Structural plate of a robot's foot, 60 a year. Datum: the point under the ankle; + is ahead, and side positions are from the centre line.

- Above: a keel 13 wide, from +68 to -30, with M5 threads at +48, +14 and -20.
- Below: a tread plate, its top 8 mm under the keel. It must stay 0.8 mm or more clear, except at four load cells between the two. Their bodies are 16 mm across and 4 high, with a crown 1 mm higher, at +126, 16 to each side, and -34, 10 to each side. Their leads go up through the plate.
- The tread hangs on two M3 shoulder screws, at +120 and -45.
- Covers on top take 2.9 mm tapping screws from below, at +32, 14 to each side, and +100, 20 to each side.
- Outline, shared with tread and covers: toe arc of radius 30 about +135, heel arc of radius 20 about -38.

At peak the front cells carry 825 N.

Of the 8 mm between keel and tread I give the plate 7, which leaves a gap of 1 mm over the tread, held open by the cells' crowns. Stiffness matters, and so does mass at the end of a leg, so it is 7075 milled from plate.

The critical section is just ahead of the keel, where 825 N on the front cells acts over 58 mm: 48 N m. The plate is about 52 mm wide and 6.5 thick there, so 48,000 / 366 mm³ = 131 MPa.

A plate 7 thick throughout is strong enough too, but it brings the tread too near. At that load its front cells rise 825 × 58³ / (3 × 71,000 × 1,486) = 0.51 mm. The tread lies on front and heel cells, so under the keel's front end it comes up by 102/160 of that, 0.32 mm, and only 0.68 mm stays clear instead of 0.8. So the underside has a relief 0.5 mm deep over the full width, from 0 to +115, just short of the front pockets. The front cells then rise 825 × 58³ / (3 × 71,000 × 1,190) = 0.64 mm and the tread 0.40 mm under the keel's front end, which leaves 1.1 mm of 1.5 clear. At both ends of the relief the tread comes about 0.14 mm nearer, so 0.86 mm of 1 stays clear. The M5 heads, 2.75 high, still lie inside their 3 mm.

The cells sit in pockets 16 mm across and 4 deep. That leaves a 3 mm floor above them, and only their crowns stand out. A 4 mm hole from each pocket leads the wires up. At the heel the pockets come within 2.2 mm of the edge, which is thin, but the load goes straight up into the floor.

All heads of the keel's and covers' screws are sunk 3.5 mm from below, or 3 mm within the relief, so the tread can't touch them. The tread's own M3 threads run right through.

CAD program (OpenSCAD, mm):

```openscad
// Foot plate. The origin is the ankle's centre, 64 over the floor; z is up, and ahead is -y.

$fn = 96;
eps = 0.01;

ANKLE_Z = 64;  // over the floor

SOLE_T = 2;
TREAD_T = 7;
TREAD_GAP = 1;
FOOT_PLATE_T = 7;
TREAD_LOW = SOLE_T - ANKLE_Z;
PLATE_LOW = TREAD_LOW + TREAD_T + TREAD_GAP;
PLATE_TOP = PLATE_LOW + FOOT_PLATE_T;
RELIEF = [0.5, -115, 0];  // in the underside, for the tread when the plate bends: depth, front and back end
TOE_Y = -165;
HEEL_Y = 58;
TOE_R = 30;
HEEL_R = 20;
LOAD_CELL = [16, 4];  // across, deep
LOAD_CELLS = [for (p = [[16, -126], [10, 34]], way = [1, -1]) [way * p[0], p[1]]];
LEAD_WAY = 4;
LEAD_WAYS = [for (p = [[11.5, -122.5], [10.5, 34]], way = [1, -1]) [way * p[0], p[1]]];

GRIP = 3.5;  // of the plate, between the screws' heads and its top
BUTTON_5 = [10.2, 5.5];  // counterbore, clearance
TAPPING_2_9 = [6.2, 3.4];
TREAD_SCREW_D = 3;
TREAD_SCREWS = [for (y = [-120, 45]) [0, y]];
KEEL_SCREWS = [for (y = [-48, -14, 20]) [0, y]];
INSTEP_SCREWS = [for (x = [-14, 14]) [x, -32]];
TOE_SCREWS = [for (x = [-20, 20]) [x, -100]];


// A hole at each spot, from the underside up; all the way through if no depth is given.
module drilled(spots, d, depth = FOOT_PLATE_T + eps) {
    for (p = spots)
        translate([p[0], p[1], PLATE_LOW - eps])
            cylinder(d = d, h = depth + eps);
}

// Clearance holes, with counterbores for the heads in the underside.
module cleared(spots, screw) {
    drilled(spots, screw[0], FOOT_PLATE_T - GRIP);
    drilled(spots, screw[1]);
}

module footprint() {
    hull() {
        translate([0, TOE_Y + TOE_R]) circle(TOE_R, $fn = 192);
        translate([0, HEEL_Y - HEEL_R]) circle(HEEL_R, $fn = 192);
    }
}

module relief() {
    translate([-TOE_R - eps, RELIEF[1], PLATE_LOW - eps])
        cube([2 * (TOE_R + eps), RELIEF[2] - RELIEF[1], RELIEF[0] + eps]);
}

difference() {
    translate([0, 0, PLATE_LOW])
        linear_extrude(FOOT_PLATE_T)
            footprint();
    relief();
    drilled(LOAD_CELLS, LOAD_CELL[0], LOAD_CELL[1]);
    drilled(LEAD_WAYS, LEAD_WAY);
    cleared(KEEL_SCREWS, BUTTON_5);
    cleared(INSTEP_SCREWS, TAPPING_2_9);
    cleared(TOE_SCREWS, TAPPING_2_9);
    drilled(TREAD_SCREWS, TREAD_SCREW_D);
}
```
